A vacuum valve is closed by this moving disc and stem, which air lifts by 10 mm and a spring pushes shut. Heights count from the seat face, with the valve shut. The seat is flat round a port of up to 22 mm, and the seal is an O-ring of 24 × 2.5 mm, held at its inner edge by a retainer with one vented M4 screw. A bellows, 20 mm inside and 30 mm outside, is welded to the disc's back at 7 mm. The stem slides in a 10 mm bronze bore from 18 to 49 mm, where an O-ring of 7 × 2 mm on the stem must keep 5 bar air out of the bellows. A piston, tapped M8 and 11 mm deep for the stem's end, rests at 55 mm. The stem may see 400 N. The need is 80 a year.

Disc and stem are one piece, turned from 304, so there is no joint to leak or loosen and the bellows can be welded on. The disc is 33 mm across: it covers the bellows and leaves 2 mm of rim outside the seal.

The seal's recess is 29 mm across and 1.9 mm deep, so 0.6 mm of the cord stands proud to meet the seat. An M4 thread in its middle takes the retainer's screw; it runs on into the stem, since the disc alone is too thin for 8 mm of thread.

The stem is 9.95 mm for a sliding fit. Its O-ring groove lies 24 mm above the seat, so it stays inside the guide through the whole stroke. An M8 stud, 9 mm long, joins the piston. The thread's relief, 6.2 mm across, is the weakest section: 400/30 = 13 MPa.

CAD program (FreeCAD, mm):

```python
"""Poppet. The seat face is at z = -14, so a height above the seat is z + 14."""

import math
import FreeCAD as App
import Part
from FreeCAD import Vector

SEAL_SQUEEZE = 0.24
SHAFT_SEAL = (7, 2)
GROUND_PLAY = 0.05
VALVE_SEAT = -14
POPPET_D = 33
POPPET_T = 7
POPPET_STEM = 10
POPPET_STUD = 9
STEM_SEAL_Z = 10
PISTON_Z = 41
POPPET_SEAL = (24, 2.5)
SEAL_ROOM = 1.35
POPPET_BACK = VALVE_SEAT + POPPET_T
PITCH = {3: 0.5, 4: 0.7, 5: 0.8, 6: 1, 8: 1.25, 10: 1.5, 12: 1.75}
TAP_DRILL = {3: 2.5, 4: 3.3, 5: 4.2, 6: 5, 8: 6.8, 10: 8.5}
DRILL_POINT = 140
TAP_RUN_OUT = 2


def turn(points):
    """A profile (r, z) revolved about z."""
    wire = Part.makePolygon([Vector(r, 0, z) for r, z in points + points[:1]])
    return Part.Face(wire).revolve(Vector(0, 0, 0), Vector(0, 0, 1), 360)


def tapped(d, depth, z):
    """A blind hole that enters along z and ends in the drill's point."""
    drill = TAP_DRILL[d] / 2
    end = z + depth + TAP_RUN_OUT * PITCH[d]
    point = drill / math.tan(math.radians(DRILL_POINT / 2))
    return turn([(0, z), (d / 2, z), (d / 2, z + depth), (drill, z + depth), (drill, end), (0, end + point)])


def seat_depth(seal):
    return round(seal[1] * (1 - SEAL_SQUEEZE), 1)


def ring_groove(seal, z):
    """For an O-ring on a shaft or piston."""
    r, half = seal[0] / 2, SEAL_ROOM * seal[1] / 2
    return turn([(r, z - half), (r + seal[1], z - half), (r + seal[1], z + half), (r, z + half)])


def stud(d, shoulder, tip):
    """Profile of a thread from its shoulder to its tip: relief, full diameter and lead."""
    lead, way = round(0.7 * PITCH[d], 1), math.copysign(1, tip - shoulder)
    root, relief = d / 2 - lead, shoulder + way * 2 * PITCH[d]
    return [(root, shoulder), (root, relief), (d / 2, relief), (d / 2, tip - way * lead), (root, tip), (0, tip)]


r, stem, floor = POPPET_D / 2, (POPPET_STEM - GROUND_PLAY) / 2, VALVE_SEAT + seat_depth(POPPET_SEAL)
poppet = turn([(0, VALVE_SEAT), (r, VALVE_SEAT), (r, POPPET_BACK), (stem, POPPET_BACK), (stem, PISTON_Z), *stud(8, PISTON_Z, PISTON_Z + POPPET_STUD)])
poppet = poppet.cut(ring_groove(SHAFT_SEAL, STEM_SEAL_Z))
poppet = poppet.cut(Part.makeCylinder(POPPET_SEAL[0] / 2 + POPPET_SEAL[1], floor - VALVE_SEAT, Vector(0, 0, VALVE_SEAT)))
poppet = poppet.cut(tapped(4, 8, floor))

result = poppet
Part.show(result)
```
